This is the side member of a 7 kg rover's frame. We need ten a year, one design for both sides. Datum is its centre: x outward, y along, z up.

Two arm pivots cross it at y ±57, z 0, in 11 mm flanged bushes, 10 mm long, one from each side; their flanges bear on faces 28 mm apart. A blow bends each pivot with 9 N m. A strut tower sits on the outer face: M3 bolts at y ±7, z 4, and 4 mm dowels at y ±14, z 8, tight, placed within 0.02 mm, 600 N each.

Cross bars bear at y ±105, M3 at x 2, z ±7. Corner angles: outer face, M3 at y ±98, z ±7. Housing and boxes: z 14, M3 at x -6, y ±44, ±68, ±98. A case hangs at z -14, M3 at x -6, y 44 and 68. Stay under 330 g.

The neighbours fix a 28 x 28 x 210 mm outline, which solid would weigh 444 g in aluminium. So I mill it from 6061-T6 bar and pocket it from the inner face, where nothing bolts on.

Three pockets, 23 mm high and 21 mm deep, take out about 147 g and bring it to some 280 g. They leave a 7 mm outer wall, enough for the tower's M3 threads and for blind dowel holes reamed 5 mm deep. At 600 N a dowel bears on its hole with 600 / (4 x 5) = 30 MPa. The pocket corners have a 7 mm radius, so a stout cutter reaches the bottom.

Between the pockets, 34 mm of solid bar stands round each pivot. One 11 mm bore goes right through, so both bushes of a pivot line up. With their centres 18 mm apart, 9 N m puts 500 N on each. The vertical screws at y ±44, ±68 and ±98 also land in solid metal.

The model, in CadQuery:

```python
"""Side rail. One bar, pocketed from its inner face; both pivots are reamed in it."""

from math import cos, radians, sin
import cadquery as cq

SIDES = (1, -1)
PITCH = {2: 0.4, 2.5: 0.45, 3: 0.5, 4: 0.7, 5: 0.8}
LEAD = 0.4  # lead-in chamfers
TAP_USUAL = (7, 8.5)
TAP_LONG = (8, 9.5)
TYRE_R = 58.5
ARM_ANGLE = 37
ARM = 22
ARM_WALL = 1.5
ARM_LENGTH = 150
TUBE = 28
AXLE_V = ARM / 2 - ARM_WALL - TUBE / 2  # wheel axle's offset from the arm's centre line; it only feeds PIVOT_Z, which cancels out here
SIN_A, COS_A = sin(radians(ARM_ANGLE)), cos(radians(ARM_ANGLE))
PIVOT_Y, PIVOT_Z = 57, TYRE_R + ARM_LENGTH * COS_A - AXLE_V * SIN_A
FRAME_X, RAIL_END, BAR_T = 84, 105, 5
RAIL_X, FRAME_Y = FRAME_X - TUBE / 2, RAIL_END + BAR_T
CORNER_T = 2
CORNER_HOLE = 14
CORNER_Z = 7
END_SCREW_X, SIDE_SCREW_Y = FRAME_X + CORNER_T - CORNER_HOLE, FRAME_Y + CORNER_T - CORNER_HOLE
RAIL_POCKETS, POCKET_H, POCKET_DEPTH, POCKET_R = ((-93, -73), (-39, 39), (73, 93)), 23, 21, 7  # in the rail's inner face
TOP_SCREW_X, FLOOR_SCREW_Y, BOX_SCREW_Y = 64, 44, (68, 98)
CASE_SCREW_Y = (FLOOR_SCREW_Y, BOX_SCREW_Y[0])
BUSH_D = 11
TOWER_BOLT_Y, TOWER_BOLT_Z = 7, PIVOT_Z + 4
DOWEL_D = 4
DOWEL_Y = 14
DOWEL_Z = PIVOT_Z + 8
RAIL_SEAT = 5
REAM_STOCK = 0.2
REAM_SHORT = 0.5
X, Y, Z = cq.Vector(1, 0, 0), cq.Vector(0, 1, 0), cq.Vector(0, 0, 1)


def holes(body, way, points, d, depth, point=False):
    """Drills the body from each point along a direction; with point, the drill's cone stays."""
    for p in points:
        start = cq.Vector(*p)
        body = body.cut(cq.Solid.makeCylinder(d / 2, depth, start, way))
        if point:
            body = body.cut(cq.Solid.makeCone(d / 2, 0, 0.3 * d, start + way * depth, way))
    return body


def tapped(body, way, points, d, thread, depth):
    """Blind tapped holes: the thread, and the tap drill's hole beyond it."""
    body = holes(body, way, points, d, thread)
    return holes(body, way, points, d - PITCH[d], depth, point=True)


def dowel_holes(body, way, points, d, depth):
    """Blind reamed holes with a lead-in, and the flat drill's hole beyond them."""
    body = holes(body, way, points, d, depth)
    body = holes(body, way, points, DOWEL_D - REAM_STOCK, depth + REAM_SHORT)
    for p in points:
        body = body.cut(cq.Solid.makeCone((DOWEL_D + LEAD) / 2, DOWEL_D / 2, LEAD / 2, cq.Vector(*p), way))
    return body


def grid(x, y):
    return [(i * x, j * y) for i in SIDES for j in SIDES]


RAIL_TOP_HOLES = [(TOP_SCREW_X - RAIL_X, e * y, TUBE / 2) for e in SIDES for y in (FLOOR_SCREW_Y, *BOX_SCREW_Y)]
RAIL_CASE_HOLES = [(TOP_SCREW_X - RAIL_X, y, -TUBE / 2) for y in CASE_SCREW_Y]

half = TUBE / 2
part = cq.Workplane("XY").box(TUBE, 2 * RAIL_END, TUBE)
part = holes(part, -X, [(half, e * PIVOT_Y, 0) for e in SIDES], BUSH_D, TUBE)
part = part.edges("%CIRCLE").chamfer(LEAD)
for start, end in RAIL_POCKETS:
    pocket = (
        cq.Workplane("YZ", origin=(-half, (start + end) / 2, 0))
        .rect(end - start, POCKET_H)
        .extrude(POCKET_DEPTH)
        .edges("|X")
        .fillet(POCKET_R)
    )
    part = part.cut(pocket)
part = holes(part, -X, [(half, e * TOWER_BOLT_Y, TOWER_BOLT_Z - PIVOT_Z) for e in SIDES], 3, TUBE - POCKET_DEPTH)
part = dowel_holes(part, -X, [(half, e * DOWEL_Y, DOWEL_Z - PIVOT_Z) for e in SIDES], DOWEL_D, RAIL_SEAT)
part = tapped(part, -X, [(half, y, z) for y, z in grid(SIDE_SCREW_Y, CORNER_Z)], 3, *TAP_USUAL)
for e in SIDES:
    part = tapped(part, Y * -e, [(END_SCREW_X - RAIL_X, e * RAIL_END, k * CORNER_Z) for k in SIDES], 3, *TAP_USUAL)
part = tapped(part, -Z, RAIL_TOP_HOLES, 3, *TAP_LONG)
part = tapped(part, Z, RAIL_CASE_HOLES, 3, *TAP_LONG)

result = part
```
